This is the back of a small toy figure's body, through which children see the electronics; 30,000 are needed a year. Heights run from the body's underside, depths back from its seam with the front half, widths from the middle: both halves together carry a head (bore 4.9 mm, seat at height 13.9, click groove 4.2 above it) and two arm clips (bore 3.88, width 1.6, starting 7.85 out at height 7.95), and enclose a 2.9 mm neck lamp. The part also takes a 12 × 5.4 capacitor from depth 0.55, a board notched at ±6.7, height 6.2, with its back 0.35 ahead of the seam, screw bosses reaching depth 2.8 at ±5.8, height 11.95, for 1.6 mm screws with heads of 3.0 × 0.7, the tongues of the front half's ledges, 5.6 to 6.6 out, up to height 1.1 and reaching depth 1.3, and hip hooks reaching ±6.5, 1.2 above the underside. The hip's plate lies against the underside, 2.2 thick and reaching depth 3.95; a thumb puts 20 N on the head.

The electronics must show, so the part is clear PC. It is injection moulded with a straight pull, because the shoulder pegs are split exactly on the seam, and the half post stops 0.15 mm behind it, which leaves a 0.3 mm slit between the halves.

The half post leans out by 0.9 degrees beside its slit. With its partner it measures 4.98 mm at the groove, and the 4.9 mm bore bends it back, which gives the friction. The pegs are 4.0 mm, against clips of 3.88, and end in 6.1 mm buttons that keep the arms on.

The capacitor sets the depth: the room ends at 6.0 mm behind the seam, with a 1.0 mm wall outside it. Two 1.1 mm pins locate the board by its notches.

Spigots of 2.7 mm centre the front half's bosses. The screw heads rest on flat seats, since a cone would split the PC. Ledges inside the lower edge hold the hip's hooks.

CAD program (FreeCAD, mm):

```python
"""Torso rear."""

import math

import FreeCAD as App
import Part
from FreeCAD import Vector

NECK_D = 4.9
NECK_SPRUNG = 0.08
PLAY = 0.1
LEAD_IN = 0.3
WALL = 1.1
DRAFT = 1.0
TORSO_Z = 16.3
BOARD_Z = 22.5
SHOULDER_Z = 24.25
NECK_Z = 30.2
TORSO_W, TORSO_H = 15.5, NECK_Z - TORSO_Z
BACK_DEPTH, BACK_DRAFT = 4.0, 1.5
PACK_W, PACK_DEPTH, PACK_WALL, PACK_CHAMFER = 14.3, 7.0, 1.0, 0.6  # the back pack holds the capacitor
SCREW_SPAN = 11.6
CORNER_R = (TORSO_W - SCREW_SPAN) / 2
SCREW_UP = TORSO_H - CORNER_R
BOSS_REACH = 2.8  # the front half's bosses reach into the rear half
SPIGOT_D, SPIGOT_H, SPIGOT_LEAD = 2.7, 0.5, 0.3
LEDGE_X = 5.6
TONGUE_L = 1.3  # the front half's ledges run on between the rear half's walls, and pilot the waist
NECK_H, NECK_SLIT, NECK_ROOT_R = 4.8, 0.3, 0.25
NECK_BORE, NECK_THROAT = 3.0, 2.7  # round the lamp, and over its dome
POST_D = NECK_D - PLAY / 2
BEAD_UP, BEAD_H, BEAD_RAMP = 4.2, 0.05, 0.1  # the head's groove strips off its core at 2 %
POST_LEAN = (NECK_D + NECK_SPRUNG - POST_D) / 2 / BEAD_UP
PEG_D, PEG_BORE = 4.0, 1.6
BUTTON_D, BUTTON_W, BUTTON_R = 6.1, 1.95, 0.9
SEAT_X, SEAT_H = 6.1, 3.0  # pads on either side of the board's ears
DOWEL_D, DOWEL_X, DOWEL_L = 1.1, 6.7, 1.5  # the rear half's pins through the board's notches
SCREW_HEAD_D, SCREW_HEAD_H = 3.0, 0.7
SCREW_CLEAR = 1.7
SCREW_Y = PACK_DEPTH - SCREW_HEAD_H
PLATE_H = 2.2
CLIP_W = 1.6
CLIP_X = TORSO_W / 2 + PLAY
BUTTON_X = CLIP_X + CLIP_W + PLAY
BOARD_D = 12.0
BOARD_BACK = -0.35
EAR_SPAN = 13.0
EAR_H = 3.0
LAMP_D = 2.9
LAMP_H = 5.3
FLANGE_D = 3.2
FLANGE_H = 1.0
LAMP_Z = BOARD_Z + BOARD_D / 2 + 0.1
FORWARD = Vector(0, -1, 0)


def both(shape):
    """The shape and its mirror image on the other side."""
    return [shape, shape.mirror(Vector(0, 0, 0), Vector(1, 0, 0))]


def outline(y, corners):
    """The closed upright wire at that depth through corners (x, z) or, for rounded square ones, (x, z, radius)."""
    points = [Vector(c[0], y, c[1]) for c in corners]
    radii = [c[2] if len(c) > 2 else 0.0 for c in corners]
    arcs = []
    for i, (p, r) in enumerate(zip(points, radii)):
        a = (points[i - 1] - p).normalize()
        b = (points[(i + 1) % len(points)] - p).normalize()
        arcs.append((p + a * r, p + (a + b) * (r * (1 - math.sqrt(0.5))), p + b * r))
    edges = []
    for i, (start, middle, end) in enumerate(arcs):
        before = arcs[i - 1][2]
        if before.distanceToPoint(start) > 1e-6:
            edges.append(Part.LineSegment(before, start).toShape())
        if radii[i]:
            edges.append(Part.Arc(start, middle, end).toShape())
    return Part.Wire(edges)


def edges_at(shape, y):
    """The edges that lie at that depth."""
    return [e for e in shape.Edges if e.BoundBox.YMin > y - 0.01 and e.BoundBox.YMax < y + 0.01]


def torso_outline(y, inset=0.0):
    """The torso seen from the front, with its flat underside."""
    w, top, r = TORSO_W / 2 - inset, TORSO_H - inset, CORNER_R - inset
    return outline(y, [(-w, 0), (w, 0), (w, top, r), (-w, top, r)])


def shoulder_slot(y, r):
    """The round-ended outline about both screws."""
    x, z = SCREW_SPAN / 2, SCREW_UP
    return Part.Wire([
        Part.LineSegment(Vector(-x, y, z - r), Vector(x, y, z - r)).toShape(),
        Part.Arc(Vector(x, y, z - r), Vector(x + r, y, z), Vector(x, y, z + r)).toShape(),
        Part.LineSegment(Vector(x, y, z + r), Vector(-x, y, z + r)).toShape(),
        Part.Arc(Vector(-x, y, z + r), Vector(-x - r, y, z), Vector(-x, y, z - r)).toShape(),
    ])


def corner(y, r):
    """An upper corner, rounded about its screw and running on beyond the torso."""
    x, z, far = SCREW_SPAN / 2, SCREW_UP, 2 * CORNER_R
    return outline(y, [(x - r, z - r, r), (x + far, z - r), (x + far, z + far), (x - r, z + far)])


def chest_room(depth):
    """The room for the board, open below between the two ledges."""
    width = TORSO_W - 2 * WALL
    room = Part.makeBox(width, depth, TORSO_H - 2 * WALL, Vector(-width / 2, 0, WALL))
    room = room.fuse(Part.makeBox(2 * LEDGE_X, depth, 4 * WALL, Vector(-LEDGE_X, 0, -2 * WALL)))
    for boss in both(Part.Face(corner(0, CORNER_R)).extrude(Vector(0, depth, 0))):
        room = room.cut(boss)
    return room.removeSplitter()


def pack_room(y, inset=0.0):
    """The room for the capacitor."""
    low_x = LEDGE_X - 2 * PLAY - inset
    seat_x = SEAT_X - inset
    boss_x = SCREW_SPAN / 2 - CORNER_R - inset
    boss_z = SCREW_UP - CORNER_R - inset
    right = [
        (low_x, WALL + PLAY - PLATE_H + inset, WALL - inset),
        (low_x, WALL + inset),
        (seat_x, WALL + inset),
        (seat_x, boss_z),
        (boss_x, boss_z, CORNER_R + inset),
        (boss_x, TORSO_H - WALL - 2 * PLAY - inset),
    ]
    left = [(-c[0],) + c[1:] for c in reversed(right)]
    return outline(y, right + left)


def half_post():
    """One half of the neck post. It leans away from the slit; the head bends it upright, and clicks over its bead."""
    r = POST_D / 2
    foot = [(0, -WALL / 2), (r + 2 * NECK_ROOT_R, -WALL / 2), (r + 2 * NECK_ROOT_R, -PLAY), (r, -PLAY, NECK_ROOT_R + PLAY)]
    bead = [(r, BEAD_UP), (r + BEAD_H, BEAD_UP + BEAD_RAMP), (r + BEAD_H, BEAD_UP + 2 * BEAD_RAMP), (r - LEAD_IN / 2, NECK_H)]
    profile = Part.Face(outline(0, foot + bead + [(0, NECK_H)]))
    post = profile.revolve(Vector(0, 0, 0), Vector(0, 0, 1), 360)
    lean = App.Rotation(Vector(1, 0, 0), -math.degrees(math.atan(POST_LEAN)))
    post = post.transformed(App.Placement(Vector(0, 0, TORSO_H), lean).toMatrix())
    return post.common(Part.makeBox(2 * NECK_D, NECK_D, 2 * NECK_D, Vector(-NECK_D, NECK_SLIT / 2, TORSO_H - NECK_D)))


def half_pegs():
    """One half of both shoulder pegs with their buttons."""
    shoulder = SHOULDER_Z - TORSO_Z
    root = TORSO_W / 2 - WALL / 2
    top = shoulder + BUTTON_D / 2
    peg = outline(0, [
        (root, shoulder),
        (BUTTON_X + BUTTON_W, shoulder),
        (BUTTON_X + BUTTON_W, top, BUTTON_R),
        (BUTTON_X + LEAD_IN / 2, top),
        (BUTTON_X, top - LEAD_IN / 2),
        (BUTTON_X, shoulder + PEG_D / 2),
        (root, shoulder + PEG_D / 2),
    ])
    return both(Part.Face(peg).revolve(Vector(0, 0, shoulder), Vector(-1, 0, 0), 180))


def post_bores():
    """The lamp's way up the neck, and the bores of the pegs."""
    tip = LAMP_Z + LAMP_H - NECK_Z
    lamp = Vector(0, 0, LAMP_Z - TORSO_Z)
    flange = Part.makeCylinder(FLANGE_D / 2 + PLAY, FLANGE_H + PLAY, lamp)
    bore = Part.makeCylinder(NECK_BORE / 2, NECK_Z - LAMP_Z, lamp)
    throat = Part.makeCylinder(NECK_THROAT / 2, NECK_Z + NECK_H + WALL - LAMP_Z, lamp)
    # The bore leans outward with the post's halves, so that they spring clear of a lamp of up to 3.0
    sections = []
    for up, d, lean in ((0, NECK_BORE, 0), (tip - LAMP_D / 3, NECK_BORE, POST_LEAN), (tip, NECK_THROAT, 0)):
        ellipse = Part.Ellipse(Vector(0, 0, TORSO_H + up), d / 2 + lean * up, d / 2).toShape()
        sections.append(Part.Wire([ellipse.rotated(Vector(0, 0, 0), Vector(0, 0, 1), 90)]))
    leaning = Part.makeLoft(sections, True, True)
    reach = BUTTON_X + BUTTON_W
    pegs = Part.makeCylinder(PEG_BORE / 2, 2 * reach, Vector(-reach, 0, SHOULDER_Z - TORSO_Z), Vector(1, 0, 0))
    return flange.multiFuse([bore, throat, leaning, pegs])


def make_torso_rear():
    floor = BACK_DEPTH - WALL
    slope = math.tan(math.radians(BACK_DRAFT))
    lean = BACK_DEPTH * slope
    # The back pack hangs down behind the hip plate
    inset = (PACK_DEPTH - BACK_DEPTH) * slope
    pack = Part.makeWedge(
        -PACK_W / 2, BACK_DEPTH, -PLATE_H, -PLATE_H + inset, -PACK_W / 2 + inset,
        PACK_W / 2, PACK_DEPTH, SCREW_UP, SCREW_UP - inset, PACK_W / 2 - inset,
    )
    pack = pack.makeChamfer(PACK_CHAMFER, [e for e in edges_at(pack, PACK_DEPTH) if e.CenterOfMass.z < SCREW_UP - 1])
    slot_r = CORNER_R - lean
    slot = Part.makeLoft([shoulder_slot(BACK_DEPTH, slot_r), shoulder_slot(PACK_DEPTH, slot_r - inset)], True, True)
    pack = pack.fuse(slot).removeSplitter()

    rear = Part.makeLoft([torso_outline(0), torso_outline(BACK_DEPTH, lean)], True, True)
    rear = rear.fuse(pack).removeSplitter()
    rear = rear.cut(chest_room(floor))
    pack_floor = PACK_DEPTH - PACK_WALL
    inset = (pack_floor - floor) * math.tan(math.radians(DRAFT / 2))
    rear = rear.cut(Part.makeLoft([pack_room(floor), pack_room(pack_floor, inset)], True, True)).removeSplitter()
    rear = rear.makeFillet(PACK_WALL / 4, edges_at(rear, pack_floor))

    # Room for the front half's bosses, each met by a spigot
    boss_r = CORNER_R + PLAY
    boss = Part.makeLoft([corner(0, boss_r), corner(BOSS_REACH, boss_r - BOSS_REACH * slope)], True, True)
    for room in both(boss):
        rear = rear.cut(room)
    for x in (SCREW_SPAN / 2, -SCREW_SPAN / 2):
        straight = SPIGOT_H - SPIGOT_LEAD
        spigot = Part.makeCylinder(SPIGOT_D / 2, straight, Vector(x, BOSS_REACH, SCREW_UP), FORWARD)
        lead = Part.makeCone(SPIGOT_D / 2, SPIGOT_D / 2 - SPIGOT_LEAD, SPIGOT_LEAD, Vector(x, BOSS_REACH - straight, SCREW_UP), FORWARD)
        rear = rear.fuse(spigot.fuse(lead))

    # The ledges begin behind the front half's tongues, with a lead-in for the hip's hooks
    width = TORSO_W - 2 * WALL
    ledge_y = TONGUE_L + PLAY
    rear = rear.cut(Part.makeBox(width, ledge_y, 4 * WALL, Vector(-width / 2, 0, -2 * WALL))).removeSplitter()
    ends = [
        e for e in edges_at(rear, ledge_y)
        if PLAY < e.CenterOfMass.z < WALL + PLAY and abs(e.CenterOfMass.x) < width / 2 - PLAY
    ]
    rear = rear.makeChamfer(LEAD_IN, ends)
    rear = rear.fuse(half_post())
    for peg in half_pegs():
        rear = rear.fuse(peg)

    # Seats for the board, which stand forward of the seam
    seat_z = BOARD_Z - TORSO_Z - EAR_H / 2
    pad = Part.makeBox(TORSO_W / 2 - WALL / 2 - SEAT_X, floor, SEAT_H, Vector(SEAT_X, 0, seat_z))
    seat = Part.makeBox((EAR_SPAN + PLAY) / 2 - SEAT_X, -BOARD_BACK, SEAT_H, Vector(SEAT_X, BOARD_BACK, seat_z))
    for shape in both(pad) + both(seat):
        rear = rear.fuse(shape)
    rear = rear.removeSplitter()

    # Two pins take the board by its notches, bear the contacts' push, and enter the front half
    for x in (DOWEL_X, -DOWEL_X):
        straight = DOWEL_L - LEAD_IN
        dowel = Part.makeCylinder(DOWEL_D / 2, straight, Vector(x, 0, BOARD_Z - TORSO_Z), FORWARD)
        lead = Part.makeCone(DOWEL_D / 2, DOWEL_D / 2 - LEAD_IN, LEAD_IN, Vector(x, -straight, BOARD_Z - TORSO_Z), FORWARD)
        rear = rear.fuse(dowel.fuse(lead))
    rear = rear.cut(post_bores())

    # The screws' heads lie on flat seats, in notches that are open to the corners
    notch = Part.Face(corner(SCREW_Y, SCREW_HEAD_D / 2 + PLAY)).extrude(Vector(0, SCREW_HEAD_H, 0))
    hole = Part.makeCylinder(SCREW_CLEAR / 2, SCREW_Y, Vector(SCREW_SPAN / 2, SCREW_Y, SCREW_UP), FORWARD)
    for shape in both(notch) + both(hole):
        rear = rear.cut(shape)
    return rear.removeSplitter()


result = make_torso_rear()
Part.show(result)
```
